This is the working end of a soldering gun: it closes a 0.30 V circuit, must draw about 430 A cold and reach 190 °C within 10 s. It is held in two sockets 12.5 mm apart, one above the other. From their front faces, hollow nuts with a 3.2 mm bore reach 5.3 mm forward, and a 3.2 mm side hole opens to the left 6 mm back, where each nut clamps the part against a floor at 7.4 mm; the sockets are 11 mm across, and their threaded mouths leave 7.2 mm clear. The rest of the circuit has 0.28 milliohm. The point should stand at least 40 mm beyond the nuts and pass a 25 mm hole. Users replace it themselves.

0.30 V at 430 A allows 0.70 milliohm in all, so about 0.42 is left for this part. Copper wire 2.5 mm thick has 0.41 over some 118 mm, which is the length of a hairpin reaching 46 mm beyond the nuts. It takes 76 W and weighs about 5.6 g, so 190 °C needs 370 J, or 5 s before losses.

The two legs are cranked together into a nose with a 2.3 mm bend radius. The whole front stays 18.4 mm high. The nose is ground on both sides at 15° to a chisel with a 0.8 mm edge, which gives a flat face to the joint and makes the wire thinnest, and so hottest, there.

Each leg ends in a sideways hook 5 mm high, which stays inside the socket's outline. Seen from the front, leg and hook fit a 6.5 mm circle, so they pass the 7.2 mm mouth with the part held 2 mm to the right, and the hook then moves left into the side hole. The ends are bent only after the nuts are on, since the nuts can't pass a hook.

The part in CadQuery (millimetres):

```python
"""Tip. x = 0 lies 53 mm behind the sockets' front faces and y = 0 on the lower socket's axis; the point looks toward -x, y is up and z is left."""

import math
import cadquery as cq

BARREL_PITCH = 12.5
BARREL_X = -42.5
COLLAR_L = 10.5
SIDE_HOLE_D = 3.2
SIDE_HOLE_AT = 6
TIP_D, TIP_NOSE, TIP_NOSE_R, TIP_BEND_R = 2.5, (-101, 13.6), 2.3, 6
TIP_END_R = 2.5
TIP_END_H = 5
TIP_JOG, TIP_CRANK = (-78, -69), (-79, -64.5)  # x of the bends in the upper and the lower leg
CHISEL, LAND = 15, 0.8


def tan(degrees):
    return math.tan(math.radians(degrees))


COLLAR_X = BARREL_X - COLLAR_L
TIP_END_X = COLLAR_X + SIDE_HOLE_AT + (SIDE_HOLE_D - TIP_D) / 2  # the bent end bears on the side hole's rear edge


def leg_edges(*points):
    return cq.Wire.makePolygon([cq.Vector(*p) for p in points]).fillet(TIP_BEND_R).Edges()


def tip_path(fitted=True):
    """Lower leg, nose, upper leg. The ends are straight as made, and are bent to hooks once the nuts are on."""
    x, y = TIP_NOSE
    low, high = y - TIP_NOSE_R, y + TIP_NOSE_R
    root = TIP_END_X - TIP_END_R
    end = root if fitted else root + TIP_END_H + (math.pi / 2 - 1) * TIP_END_R

    lower = leg_edges((end, 0), (TIP_CRANK[1], 0), (TIP_CRANK[0], low), (x, low))
    nose = cq.Edge.makeThreePointArc(cq.Vector(x, low), cq.Vector(x - TIP_NOSE_R, y), cq.Vector(x, high))
    upper = leg_edges((x, high), (TIP_JOG[0], high), (TIP_JOG[1], BARREL_PITCH), (end, BARREL_PITCH))
    edges = [*lower, nose, *upper]

    if fitted:
        top, bend, foot = [
            [cq.Vector(px, py, pz) for py in (0, BARREL_PITCH)]
            for px, pz in ((TIP_END_X, TIP_END_H), (TIP_END_X, TIP_END_R), (root, 0))
        ]
        edges = [
            cq.Edge.makeLine(top[0], bend[0]),
            cq.Edge.makeTangentArc(bend[0], cq.Vector(0, 0, -1), foot[0]),
            *edges,
            cq.Edge.makeTangentArc(foot[1], cq.Vector(1, 0, 0), bend[1]),
            cq.Edge.makeLine(bend[1], top[1]),
        ]
    return cq.Wire.assembleEdges(edges)


fitted = True

path, nose = tip_path(fitted), TIP_NOSE[0] - TIP_NOSE_R - TIP_D / 2
tip = (
    cq.Workplane(cq.Plane(origin=path.startPoint(), normal=path.tangentAt(0)))
    .circle(TIP_D / 2)
    .sweep(cq.Workplane(obj=path))
)

# The chisel's two flats, LAND apart at the nose, meet in front of it
edge_x = nose - LAND / 2 / tan(CHISEL)
wedge_l = 100
wedge = (
    cq.Workplane("XZ")
    .polyline([
        (edge_x, 0),
        (edge_x + wedge_l, -wedge_l * tan(CHISEL)),
        (edge_x + wedge_l, wedge_l * tan(CHISEL)),
    ])
    .close()
    .extrude(2 * BARREL_PITCH, both=True)
)

result = tip.intersect(wedge)
```
